Technicians tighten a fibre adapter onto an instrument port with this piece, by hand, and pull the adapter off by it. It must turn freely on the adapter's body and never come off.

Datum: the body's seat on the port's end face; "ahead" is towards the instrument.

- Port: outside thread M10 x 0.5 from the datum forwards, 0.3 mm lead chamfer.
- Body: flange 9.3 mm across, 0.8 mm thick behind the datum; then an 8.0 h8 barrel.
- Retaining ring on the barrel: 0.5 mm round wire, 8 mm mean diameter, half sunk, centred 2.83 mm behind. It needs holding down under a pull.
- With the body seated and the nut drawn back, the threads must not yet engage.
- With the body held 1.6 mm off the port, they must not engage at all.
- An FC plug's nut, about 10 mm across, comes up behind the ring.
- Torque 0.5 N m, at worst 1.5 N m, which clamps with 720 N.
- Room: 22 mm across.
- 3,000 a year.

Two positions set the inside. Fully forward, the face stands 1.7 mm ahead of the seat. With the body held 1.6 mm off, that overlaps the port by 0.1 mm, within the nut's 0.2 mm thread chamfer. Drawn back, it stands 0.5 mm ahead, which the two chamfers, 0.2 and 0.3 mm, just take up.

The lip therefore starts 1.7 + 0.8 = 2.5 mm behind the face. That leaves 1.4 mm of thread and a 1.1 mm relief for the tool. The lip is 1.2 mm thick and bends to about 67 MPa at 720 N. Its 8.04 mm bore runs on the barrel, and a 0.7 mm chamfer at its back presses the wire into its groove. An 11 mm recess behind clears the ring and the plug's nut.

Outside, 19 mm across and 6 mm wide gives fingers a 26 N couple at 0.5 N m, with a diamond knurl 0.1 mm deep for grip.

It is turned and knurled from brass C360 bar, with the recess cut in a second chucking, then nickel plated.

The model, in FreeCAD:

```python
"""Coupling nut. Origin: the middle of its front face."""

from math import pi, radians, tan

import FreeCAD as App
import Part
from FreeCAD import Vector

EDGE = 0.1  # broken edges
FLANGE_T = 0.8
KEY_L = 1.7  # the adapter's key, which holds the body off the port until it finds the port's keyway
NUT_D, NUT_W, NUT_CHAMFER = 19, 6, 0.6
NUT_THREAD = 10
THREAD_CHAMFER = 0.2
NUT_REACH = KEY_L  # on the flange, it misses the thread unless the key is in its keyway
RELIEF_D, RELIEF_W = 10.2, 1.1
LIP_D, LIP_T = 8.04, 1.2
HOOP = 0.7  # chamfer behind the lip, which holds the snap ring down in its groove
RECESS_D = 11  # clears the snap ring and the FC plug's nut
LIP_DEPTH = NUT_REACH + FLANGE_T
KNURL_TEETH, KNURL_ANGLE, KNURL_DEPTH = 64, 30, 0.1  # diamond knurl, pitch 0.8


def section(*points):
    """Half a section through the axis, from (diameter, z) corners."""
    corners = [Vector(d / 2, 0, z) for d, z in points]
    return Part.Face(Part.makePolygon(corners + corners[:1]))


nut = Part.makeCylinder(NUT_D / 2, NUT_W, Vector(0, 0, -NUT_W))
nut = nut.makeChamfer(NUT_CHAMFER, [e for e in nut.Edges if isinstance(e.Curve, Part.Circle)])

# thread, relief, lip and rear recess
bore = section(
    (0, 0), (NUT_THREAD + 2 * THREAD_CHAMFER, 0), (NUT_THREAD, -THREAD_CHAMFER),
    (NUT_THREAD, RELIEF_W - LIP_DEPTH), (RELIEF_D, RELIEF_W - LIP_DEPTH), (RELIEF_D, -LIP_DEPTH),
    (LIP_D + 2 * EDGE, -LIP_DEPTH), (LIP_D, -LIP_DEPTH - EDGE),
    (LIP_D, HOOP - LIP_DEPTH - LIP_T), (LIP_D + 2 * HOOP, -LIP_DEPTH - LIP_T), (RECESS_D, -LIP_DEPTH - LIP_T),
    (RECESS_D, THREAD_CHAMFER - NUT_W), (RECESS_D + 2 * THREAD_CHAMFER, -NUT_W), (0, -NUT_W),
).revolve(Vector(0, 0, 0), Vector(0, 0, 1), 360)
nut = nut.cut(bore)

# one groove of the knurl
vee = Part.makePolygon([
    Vector(NUT_D / 2 - KNURL_DEPTH, 0, 0),
    Vector(NUT_D / 2 + KNURL_DEPTH, -2 * KNURL_DEPTH, 0),
    Vector(NUT_D / 2 + KNURL_DEPTH, 2 * KNURL_DEPTH, 0),
    Vector(NUT_D / 2 - KNURL_DEPTH, 0, 0),
])
spine = Part.Wire(Part.makeLine(Vector(0, 0, 0), Vector(0, 0, NUT_W)))
lead = pi * NUT_D / tan(radians(KNURL_ANGLE))
for left_hand in (False, True):
    sweep = Part.BRepOffsetAPI.MakePipeShell(spine)
    sweep.setAuxiliarySpine(Part.makeHelix(lead, NUT_W, 1, 0, left_hand), True, 0)
    sweep.add(vee)
    sweep.build()
    sweep.makeSolid()
    # turned over, to run back from the front face
    groove = sweep.shape().rotated(Vector(0, 0, 0), Vector(1, 0, 0), 180)
    grooves = [
        groove.rotated(Vector(0, 0, 0), Vector(0, 0, 1), i * 360 / KNURL_TEETH)
        for i in range(KNURL_TEETH)
    ]
    nut = nut.cut(grooves)

result = nut.removeSplitter()
Part.show(result)
```
